Most of a cart tug's electronics go on one carrier that is wired on the bench, then lowered in. Datum: vehicle's middle, y from the steering axis.

Four rubber buffers with M6 threads stand at x ±258, y 280 and 598. The batteries end at y 245, the hood's sides are at x ±295. Cables rise through 30 mm deck holes at (50, 616) and (-58, 616).

Cases, across by along, in mm: computer 150 × 170, motor controller 150 × 110, charger 60 × 130, steering driver 70 × 95, safety relay 46 × 80, converter 80 × 60, breaker 50 × 70, fuses 28 × 70, radio 56 × 70, minus bus 56 × 60, two contactors 56 × 50, resistor 28 × 50, horn 44 × 44. Flanges add 14 front and rear, with M4 screws in their middle; the two widest have four. One board, M3 on 120 × 80. The mains lead needs two M5 clamps. Some units run warm, and the carrier must be earthed. 150 a year.

Everything is screwed on from above, and nobody can hold nuts underneath once it is in the tug. So the carrier is a thick plate with tapped holes: M4 for the units and the earth wire, M3 for the board's pillars, M5 for the mains clamps. At 6 mm, M4 gets one and a half diameters of thread.

I use aluminium 5052. The plate weighs 3 kg, where steel would weigh 9 kg, and it spreads the heat of controller and computer. It stays bright, so the earth screw finds bare metal.

It measures 550 × 346 mm, from y 266 to 612, which keeps it off the batteries and 20 mm inside the hood. The buffers' screws pass through 6.6 mm holes in its corners.

Two notches in the rear edge, each 50 mm wide, lie over the deck's cable holes. Open notches let wired cables slip in sideways, where closed holes would need their plugs threaded through. The outline is laser-cut and stays flat.

The model, in build123d:

```python
"""Tray."""

from build123d import *

TOP = 535
DECK_Z, DECK_T = 335, 6
DECK_TOP = DECK_Z + DECK_T
CABLE_HOLES = {"power": (50, 616, 30), "signal": (-58, 616, 30), "front": (135, 48, 16)}  # x, y, diameter
SKIN = 1.5
TRAY, TRAY_T, BUFFER_H, BUFFERS = (275, 266, 612), 6, 20, [(x, y) for x in (-258, 258) for y in (280, 598)]
TRAY_TOP = DECK_TOP + BUFFER_H + TRAY_T
IO_BOARD_AT = (-40, 550)
IO_BOARD_HOLES = [(x, y) for x in (-60, 60) for y in (-40, 40)]
TRAY_EARTH = (250, 540)
MAINS_D, MAINS_CLIPS = 7, [(234, 570), (234, 505)]  # the mains lead is clamped to the tray
P_CLIP_REACH = 8.5
EAR_OUT = 7
CONTACTOR = (56, 50, 62), {"in": (8, -14, 8), "out": (8, 14, 8), "coil": (-16, -17, 4), "mirror": (-16, -6, 3), "tap": (-16, 14, 3)}  # the tap lies on the outgoing stud
UNITS = {  # place, case (x, y, height), and sockets (x, y, cable diameter)
    "Charger": ((240, 372, TRAY_TOP), (60, 130, 112), {"mains": (0, 48, 7), "plus": (-14, -48, 4), "minus": (12, -48, 4), "inhibit": (0, 20, 3)}),
    "Main breaker": ((160, 320, TRAY_TOP), (50, 70, 45), {"in": (8, -24, 8), "out": (8, 24, 8), "charge": (-14, -24, 4), "control": (-14, 24, 4)}),
    "Fuse block": ((116, 318, TRAY_TOP), (28, 70, 36), {"charge in": (-7, -26, 4), "charge out": (7, -10, 4), "control in": (-7, 26, 4), "control out": (-7, -9, 4), "steering in": (7, 10, 5), "steering out": (-7, 9, 5)}),
    "Contactor": ((160, 415, TRAY_TOP), *CONTACTOR),
    "Second contactor": ((100, 415, TRAY_TOP), *CONTACTOR),
    "Precharge resistor": ((48, 535, TRAY_TOP), (28, 50, 16), {"in": (0, -16, 3), "out": (0, 16, 3)}),
    "Traction controller": ((150, 535, TRAY_TOP), (150, 110, 45), {"B+": (18, -38, 8), "B-": (-20, -38, 8), "M1": (-44, 25, 8), "M2": (-26, 25, 8), "tap": (-55, -38, 5), "signal": (-58, -5, 5)}),
    "Minus bus": ((70, 315, TRAY_TOP), (56, 60, 30), {"in": (-12, -18, 8), "out": (12, 18, 8), "charge": (14, -18, 4), "control": (-14, 18, 4), "steering": (-18, 2, 5)}),
    "Safety relay": ((44, 420, TRAY_TOP), (46, 80, 80), {"coil": (11, -32, 4), "stops": (11, -19, 5), "mirror 1": (11, -6, 3), "mirror 2": (11, 6, 3), "tiller stop": (11, 19, 4), "board": (11, 32, 5),
                                                         "tilt": (-11, -32, 3), "right scanner": (-11, -9, 6), "left scanner": (-11, 4, 6), "right encoder": (-11, 16, 4), "left encoder": (-11, 27, 4)}),
    "Steering driver": ((-25, 335, TRAY_TOP), (70, 95, 30), {"plus": (20, 32, 5), "minus": (20, 2, 5), "bus": (-10, 32, 4), "motor": (-18, -32, 6), "clutch": (-24, -12, 4), "encoder": (16, -32, 4)}),
    "Converter": ((-25, 445, TRAY_TOP), (80, 60, 30), {"in": (20, 15, 4), "out": (-25, 0, 4)}),
    "Computer": ((-165, 385, TRAY_TOP), (150, 170, 60), {"power": (62, 50, 4), "bus": (62, 72, 4), "radio": (0, 72, 4), "sensors": (40, -72, 6)}),
    "Radio": ((-155, 555, TRAY_TOP), (56, 70, 24), {"data": (0, -22, 4), "aerial": (0, 20, 5)}),
    "Horn": ((-215, 545, TRAY_TOP), (44, 44, 30), {"coil": (0, -12, 3)}),
    "Sensor hub": ((74, 10, TOP - SKIN), (76, 44, 26), {**{k: (-30 + 12 * (k % 6), -12 + 12 * (k // 6), 3) for k in range(17) if k not in (8, 9)}, "up": (30, 12, 6)}),  # it hangs under the front cover's top
}
BACK = (0, 1, 0)
UP = (0, 0, 1)
DOWN = (0, 0, -1)
CUT = Mode.SUBTRACT
SIDES = (1, -1)


def plan(z):
    """Sketch plane for (x, y); it extrudes up."""
    return Plane.XY.offset(z)


def at(point, axis=UP, across=None):
    """A place whose z points along axis."""
    return Location(Plane(origin=point, z_dir=axis, x_dir=across))


def outline(plane, points):
    """A closed outline; a third number rounds that corner."""
    with BuildSketch(plane) as sketch:
        Polygon(*[p[:2] for p in points], align=None)
        for x, y, r in (p for p in points if len(p) == 3):
            fillet(sketch.vertices().sort_by_distance((x, y, 0))[0], r)
    return sketch.sketch


def oblong(plane, a0, a1, b0, b1, r=0):
    return outline(plane, [(a, b, r) if r else (a, b) for a, b in ((a0, b0), (a1, b0), (a1, b1), (a0, b1))])


def boss(plane, points, d, length, mode=Mode.ADD):
    """Round bosses at points of a plane, standing out from it."""
    with Locations(*[plane.location * Pos(x, y, length / 2) for x, y in points]):
        Cylinder(d / 2, abs(length), mode=mode)


def holes(plane, points, d, depth):
    boss(plane, points, d, depth, CUT)


def world(frame, *point):
    return tuple((frame * Pos(*point)).position)


def unit_ears(name):
    (length, width, _) = UNITS[name][1]
    return [(x, s * (width / 2 + EAR_OUT)) for s in SIDES for x in ((-length / 2 + 10, length / 2 - 10) if length > 120 else (0,))]


def unit_place(name):
    return at(UNITS[name][0], DOWN, BACK) if name == "Sensor hub" else Pos(UNITS[name][0])


def unit_screws(name):
    return [world(unit_place(name), x, y, 0) for x, y in unit_ears(name)]


MAINS_CLIP_SCREWS = [(x + MAINS_D / 2 + P_CLIP_REACH, y) for x, y in MAINS_CLIPS]
TRAY_UNITS = [name for name, (place, _, _) in UNITS.items() if place[2] == TRAY_TOP]
IO_POSTS = [(IO_BOARD_AT[0] + x, IO_BOARD_AT[1] + y) for x, y in IO_BOARD_HOLES]

with BuildPart() as tray:
    extrude(oblong(plan(0), -TRAY[0], TRAY[0], TRAY[1], TRAY[2], 8), TRAY_T)
    for x, y, d in (CABLE_HOLES["signal"], CABLE_HOLES["power"]):
        extrude(oblong(plan(0), x - d + 5, x + d - 5, y - d / 2, y + d, 6), TRAY_T, mode=CUT)
    holes(plan(0), BUFFERS, 6.6, TRAY_T)
    holes(plan(0), [p[:2] for name in TRAY_UNITS for p in unit_screws(name)] + [TRAY_EARTH], 4, TRAY_T)
    holes(plan(0), IO_POSTS, 3, TRAY_T)
    holes(plan(0), MAINS_CLIP_SCREWS, 5, TRAY_T)

result = tray.part
```
